This open tray holds two LR6 cells, up to 14.5 x 50.5 mm, side by side on a toy robot's back. Children change them without tools, and the cells must stay in when it tips over. Datum: front edge, middle, underside, in mm.

It covers a 40 x 80 footprint. The head hangs over its rear at z = 50, and 15 mm plugs stand under it.

Contact plates, 11.9 wide, 14.6 high and 0.3 thick, stand at x = ±9, y = 12 and 67. Each has a 2.8 wide tab that goes down through the floor and is folded there. Springs press the cells with up to 7 N.

At y = 75 it must accept 7 mm square studs, 8 long, at x = ±5 and ±15. The outer two places take the plugs, which meet 2.5 pins from below. A slide switch at y = 6 has 2 mm ear holes at x = ±9.5, the tops of its ears at z = 17.3, and a 5.4 x 4.4 knob that comes out on top and slides 3 mm along x. A base closes the underside, with four barbs at y = 7.5 and 70.6, z = 2 to 3.4, reaching x = ±19. 20,000 a year.

Contacts, cells and plugs go in from above, the switch, pins and base from below, so the tray is open on both sides of a floor at 3.5 to 4.8 mm, with the wiring underneath. It is ABS, tough enough for the studs and hooks that press on its walls, with walls of 1.5 mm and a height of 20 mm.

The cells lie in cradles to each side of a thin divider, under a lid. Nubs on the divider that spring over the cells would save the lid, but hold too little: on the outside the cradles end at the cell's axis, so a rising cell moves outward, and past nubs that reach 0.7 mm over the widest part of a full-size cell the way is 14.15 mm wide. That catches a full-size cell by 0.35 mm, and one under 14.15 mm not at all, though LR6 cells go down to 13.5 mm. Such a cell would hang on friction at its two ends, about 2 x 0.2 x 3 N = 1.2 N with the spring at its weakest, against a weight of 0.23 N: enough upside down, but not in a hard fall. Nor can the divider give for a second full-size cell, as the nubs on its other side stand only 0.02 mm from the first. So the tray has no nubs, and a lid is asked of its designer, 39 x 53 mm and 1.5 mm thick. It lies on the walls from y = 13 to 66, 0.6 mm above a full-size cell and 1.6 mm above the slimmest, so both stay in their cradles. At y = 40 a tongue on each side, 1.2 mm thick and 6 mm wide, goes down between cell and outer wall, where 1.9 mm is free, and hooks 0.5 mm into a window in that wall at z = 5.5 to 7.5, formed by the same slide as the barb windows. A 20 mm radius cut across the walls lets finger and thumb press the tongues in, and then lift a cell out. While a leg's crank points up, its rocker covers the cut on that side, 7 mm outside the wall; the leg's clutch lets a child turn it down first.

Lipped slots hold the contact plates upright, with an opening below for each tab. Four plug sockets, 8.5 mm deep, fill the rear, and the deck in front carries pegs for the switch. Only the windows, for four barbs and two tongues, need slides, one on each side.

The part in CadQuery (millimetres):

```python
"""Battery holder. Open tray for two cells, with a switch deck in front and a row of sockets behind. Its underside is z = 0."""

import math
import cadquery as cq

CELL = 10  # one socket to a cell
BLOCK = 2 * CELL
UNDER = 0.1  # bodies stay under the pitch, so that stacks don't bind
WALL = 1.5
EDGE = 0.3
RIB_PITCH = 3  # two round ribs on each wall between sockets
LOW_RIB = 0.5  # their height; a plug pulls out at 20 to 30 N
SOCKET = CELL - 2 * WALL
SOCKET_DEPTH = CELL - WALL
LEAD_IN = 0.4
DRAFT = 0.5  # studs and sockets share it, and so grip along their whole length
PLAY = 0.2  # running fits, on the diameter
GAP = 0.1  # end play between neighbours
CORNER, ROOT = WALL / 2, 0.4  # radii inside the housings: between walls, and at the roots of ribs
SLOPE = math.tan(math.radians(DRAFT))
Q = CELL / 2  # from a block's middle to a socket's
TORSO_HALF = BLOCK
RIB = 1.2
CORNER_X = TORSO_HALF - Q
HOLDER_LENGTH, HOLDER_HIGH, HOLDER_EDGE = 80, 20, 0.6
BAY_FRONT, BAY_REAR, BAY_FLOOR, BAY_UNDERSIDE = 12, 67, 4.8, 3.5
SCALLOP_R, SCALLOP_Y, SCALLOP_DEEP = 20, 40, 10.5
AA_LARGEST_D = 14.5
AA_X = 9
AA_Z = BAY_FLOOR + AA_LARGEST_D / 2 + GAP
CRADLES, CRADLE_INNER = (24, 56), 4  # on the outside they reach the cell's axis
TONGUE_WINDOW, TONGUE_SILL = (6.4, 2), 5.5  # the lid's two tongues, 6 wide, hook in here
SNAP_Y = (7.5, 70.6)
SNAP_WINDOW = 2
SNAP_SILL = 1.8
HOLDER_PLUG_Y = HOLDER_LENGTH - Q
SWITCH_Y, SWITCH_TRAVEL = 6, 3
SWITCH_BODY = (11, 6, 5)
EAR_X, EAR_HOLE, EAR_WIDE, EAR_THICK = 9.5, 2, 4, 0.5  # its two mounting ears
KNOB, KNOB_FLANGE = (5.4, 4.4, 3.5), (12, 7, 1)
KNOB_TIGHT = 0.06  # also of the pegs in the ears
KNOB_Z = HOLDER_HIGH - WALL - GAP - KNOB_FLANGE[2]
SWITCH_Z = KNOB_Z - GAP - SWITCH_BODY[2]
EAR_Z = SWITCH_Z + SWITCH_BODY[2] - EAR_THICK
PLATE_WIDE = 12
PLATE_HIGH = 14.6
TAB_WIDE = 2.8
SLOT_WIDE, SLOT_LIP = 1, 0.9
TERMINAL_D = 2.5


def housing_room(x, front, rear, wide, z, high, radius=CORNER):
    """A drafted room with its mouth at z, rounded where its walls meet each other and its floor. high is negative if it opens upward."""
    room = (
        cq.Workplane()
        .rect(wide, rear - front)
        .extrude(abs(high), taper=DRAFT)
        .edges("not <Z")
        .fillet(radius)
    )
    if high < 0:
        room = room.rotate((0, 0, 0), (1, 0, 0), 180)
    return room.translate((x, (front + rear) / 2, z))


def socket_room(shared, depth, rib, corner):
    """The room in one socket, its mouth on z = 0. shared: which of its walls (-x, +x, -y, +y) it has in common with a neighbour.
    Those are thinner on this side, and carry two ribs that bring the socket to size. corner: the radius of its inside corners."""
    left, right, low, high = (SOCKET / 2 + rib * thin for thin in shared)
    axis = (SOCKET + WALL) / 2
    ribs = [(x, s * RIB_PITCH / 2) for x, thin in ((-axis, shared[0]), (axis, shared[1])) if thin for s in (1, -1)]
    ribs += [(s * RIB_PITCH / 2, y) for y, thin in ((-axis, shared[2]), (axis, shared[3])) if thin for s in (1, -1)]
    inset = depth * SLOPE
    room = (
        cq.Workplane()
        .center((right - left) / 2, (high - low) / 2)
        .rect(left + right, low + high)
        .workplane(offset=-depth)
        .rect(left + right - 2 * inset, low + high - 2 * inset)
        .loft()
        .edges("not >Z")
        .fillet(corner)
    )
    cone = cq.Solid.makeCone(WALL / 2 + inset, WALL / 2, depth, pnt=cq.Vector(0, 0, -depth))
    return room.cut(cq.Workplane().pushPoints(ribs).eachpoint(cone))


CONTACT_SEATS = [
    cq.Plane((s * AA_X, y, BAY_FLOOR), (way, 0, 0), (0, 0, 1))
    for s in (1, -1)
    for y, way in ((BAY_FRONT, 1), (BAY_REAR, -1))
]  # +y points into the bay


wide, room, middle = 2 * TORSO_HALF - UNDER, 2 * (TORSO_HALF - WALL), HOLDER_LENGTH / 2
divider = WALL - 2 * (HOLDER_HIGH - BAY_FLOOR) * SLOPE
bay = (room - divider) / 2 - EDGE
part = (
    cq.Workplane(origin=(0, middle, 0))
    .rect(wide, HOLDER_LENGTH - UNDER)
    .extrude(HOLDER_HIGH, taper=DRAFT)
    .edges("not <Z")
    .fillet(HOLDER_EDGE)
)

# a bay to each side of the divider
for s in (1, -1):
    part = part.cut(housing_room(s * (divider + bay) / 2, BAY_FRONT, BAY_REAR, bay, HOLDER_HIGH, BAY_FLOOR - HOLDER_HIGH))

# rooms below: wiring under the bay, the switch in front, the terminals behind, and a slot that thins the bay's rear wall
for front, rear, high in (
    (WALL, HOLDER_LENGTH - WALL, BAY_UNDERSIDE),
    (WALL, BAY_FRONT - WALL, HOLDER_HIGH - WALL),
    (BAY_REAR + WALL, HOLDER_LENGTH - WALL, HOLDER_HIGH - CELL),
):
    part = part.cut(housing_room(0, front, rear, room, 0, high))
part = part.cut(housing_room(0, BAY_REAR + WALL, BAY_REAR + WALL + RIB + PLAY, room, 0, HOLDER_HIGH - WALL, ROOT))

# cradles
part = part.union(
    cq.Workplane(origin=(0, 0, BAY_FLOOR))
    .pushPoints([(s * (room / 2 + CRADLE_INNER) / 2, y) for s in (1, -1) for y in CRADLES])
    .rect(room / 2 - CRADLE_INNER, RIB)
    .extrude(AA_Z - BAY_FLOOR, taper=DRAFT)
)
for y in CRADLES:
    part = part.cut(
        cq.Workplane("XZ", origin=(0, y, 0))
        .pushPoints([(s * AA_X, AA_Z) for s in (1, -1)])
        .circle(AA_LARGEST_D / 2)
        .extrude(RIB, both=True)
    )
part = part.cut(
    cq.Workplane("YZ")
    .center(SCALLOP_Y, HOLDER_HIGH - SCALLOP_DEEP + SCALLOP_R)
    .circle(SCALLOP_R)
    .extrude(wide, both=True)
)

# two posts under the deck, with pegs for the switch's ears
post_high = HOLDER_HIGH - WALL - EAR_Z - EAR_THICK
post_r, peg_r = EAR_WIDE / 2 - EDGE, (EAR_HOLE + KNOB_TIGHT) / 2
post = (
    cq.Workplane("XZ")
    .polyline([
        (0, post_high),
        (post_r, post_high),
        (post_r, 0),
        (peg_r, 0),
        (peg_r, -RIB),
        (EAR_HOLE / 2 - LEAD_IN, -RIB - 2 * LEAD_IN),
        (0, -RIB - 2 * LEAD_IN),
    ])
    .close()
    .revolve(360, (0, 0), (0, 1))
)
for s in (1, -1):
    part = part.union(post.translate((s * EAR_X, SWITCH_Y, EAR_Z + EAR_THICK)))

# a lipped slot for each contact, and a way through the floor for its tab
flare = HOLDER_HIGH * SLOPE
for seat in CONTACT_SEATS:
    part = part.union(
        cq.Workplane(seat)
        .center(0, (SLOT_WIDE + SLOT_LIP - WALL / 2) / 2)
        .rect(PLATE_WIDE + 2 * (RIB + GAP), SLOT_WIDE + SLOT_LIP + WALL / 2)
        .extrude(PLATE_HIGH - WALL, taper=DRAFT)
    )
    for across, deep in ((PLATE_WIDE, SLOT_WIDE), (PLATE_WIDE - 2 * SLOT_LIP, SLOT_WIDE + SLOT_LIP + GAP)):
        part = part.cut(
            cq.Workplane(seat)
            .center(0, deep / 2)
            .rect(across, deep)
            .workplane(offset=HOLDER_HIGH)
            .rect(across + 2 * flare, deep + 2 * flare)
            .loft()
        )
    part = part.cut(
        cq.Workplane(seat)
        .center(0, RIB / 2)
        .rect(TAB_WIDE + 2 * EDGE, RIB)
        .extrude(-BAY_FLOOR)
    )

for x in (-CORNER_X, -Q, Q, CORNER_X):
    socket = socket_room((x > -CORNER_X, x < CORNER_X, True, False), SOCKET_DEPTH, LOW_RIB, ROOT)
    part = part.cut(socket.translate((x, HOLDER_PLUG_Y, HOLDER_HIGH)))
part = part.cut(
    cq.Workplane()
    .pushPoints([(s * CORNER_X, HOLDER_PLUG_Y) for s in (1, -1)])
    .circle((TERMINAL_D + GAP) / 2)
    .extrude(HOLDER_HIGH)
)
part = part.cut(
    cq.Workplane(origin=(0, SWITCH_Y, HOLDER_HIGH))
    .rect(KNOB[0] + SWITCH_TRAVEL + 2 * EDGE, KNOB[1] + 2 * PLAY)
    .extrude(-WALL)
    .edges("|Z")
    .fillet(WALL)
)
part = part.cut(
    cq.Workplane(origin=(0, 0, SNAP_SILL))
    .pushPoints([(s * TORSO_HALF, y) for s in (1, -1) for y in SNAP_Y])
    .rect(2 * (WALL + GAP), SNAP_WINDOW)
    .extrude(BAY_UNDERSIDE - SNAP_SILL)
)

# windows for the lid's tongues, through the thicker wall of the bay
part = part.cut(
    cq.Workplane(origin=(0, 0, TONGUE_SILL))
    .pushPoints([(s * TORSO_HALF, SCALLOP_Y) for s in (1, -1)])
    .rect(2 * (WALL + 2 * EDGE), TONGUE_WINDOW[0])
    .extrude(TONGUE_WINDOW[1])
)

result = part
```
